This part makes a toy robot walk: driven from above, it steps on the floor through the sole of a fixed foot. All sizes are from the camshaft's axis, y to the rear.

A round sheave, 7 mm across and 1 mm wide between 9 mm cheeks, circles the axis at 1.5 mm radius. A fixed 1.95 mm pin, 27.6 mm below, must guide the link and let it slide. The floor is 83.3 mm below. The foot's top, 7.8 mm above the floor, has a guide slot 1.1 mm wide and 25.6 mm long. The sole's upper face is 0.5 mm above the floor, with two slots 2.8 mm wide, at y = -17.8 to -3.8 and -0.8 to 13.2. A 3.5 mm arbor crosses the link's path at y = -5.6, 11.5 mm below the axis.

Lift the sole by about 1 mm, then clear the floor. Load: 1.03 N, the whole toy. We need 32,000 a year.

One flat piece can do it all: an eye for the sheave, a slot for the pin, and two feet to tread with. I blank it from 0.8 mm DC01 in a compound die and zinc it. That thickness leaves 0.3 mm in the foot's 1.1 mm slot.

From the eye's centre to the treading ends is 82.9 mm. With the sheave at its lowest they reach 1.1 mm below the floor line, and at its highest they are 1.9 mm above it. The two ends are 2 mm wide and 17 mm apart, on a bar that works inside the foot, so the toy is lifted level from front to back.

The shank is 4.6 mm wide, which still passes the arbor with 0.7 mm to spare at full lean. It widens to 6.4 mm round the pin's slot, which is 2.1 mm wide and allows the 3 mm stroke. Even as a free column, 55 mm long, the shank would buckle only at about 33 N.

CAD program (build123d, mm):

```python
"""Walking link. From its eye: the slot for the guide pin, and the bar with the two pins that tread the floor.
The origin is the eye's centre, not the camshaft's axis; x is to the rear and y up. ARBOR_Z, GUIDE_Z and CAM.Y are heights above the floor."""

import math
from build123d import *

ARBOR_Y = -5.6
ARBOR_Z = 71.8
PIVOT_PLAY = 0.05
MODULE = 0.4
MAIN_TEETH = 56
PINION_TEETH = 8
PIVOT_HOLE = 2
THROW = 1.5
SHEAVE_D = 7
GUIDE_Z = 55.7
LINK_T = 0.8
LINK_W = 4.6
LINK_L = 82.9
LINK_EYE_D = 11
LINK_BOSS_W = 6.4
LINK_PLAY = 0.15
PIN_Y, PIN_W, PIN_L, PIN_BAR = 8.5, 2, 2.4, 1.8
MAIN_CENTRES = MODULE * (MAIN_TEETH + PINION_TEETH) / 2
CAM = Vector(0, ARBOR_Z + math.sqrt(MAIN_CENTRES**2 - ARBOR_Y**2))
PIVOT_D = PIVOT_HOLE - PIVOT_PLAY

bar, out = PIN_L - LINK_L, PIN_Y + PIN_W / 2
side = [(LINK_W / 2, 0), (LINK_W / 2, bar + PIN_BAR + 0.9), (out, bar + PIN_BAR), (out, bar)]
with BuildPart() as link:
    with BuildSketch() as outline:
        Polygon(*reversed(side), *[(-x, y) for x, y in side], align=None)
        fillet(outline.vertices().filter_by_position(Axis.Y, bar + 1, -1), 0.8)
        Circle(LINK_EYE_D / 2)
        Circle((SHEAVE_D + LINK_PLAY) / 2, mode=Mode.SUBTRACT)
        with Locations((PIN_Y, bar - 0.6), (-PIN_Y, bar - 0.6)):
            SlotOverall(2 * (PIN_L - 0.6), PIN_W, rotation=90)
        with Locations((0, GUIDE_Z - CAM.Y)):
            SlotCenterToCenter(2 * THROW + 0.6, LINK_BOSS_W, rotation=90)
            SlotCenterToCenter(2 * THROW + 0.6, PIVOT_D + LINK_PLAY, rotation=90, mode=Mode.SUBTRACT)
    extrude(amount=LINK_T / 2, both=True)

result = link.part
```
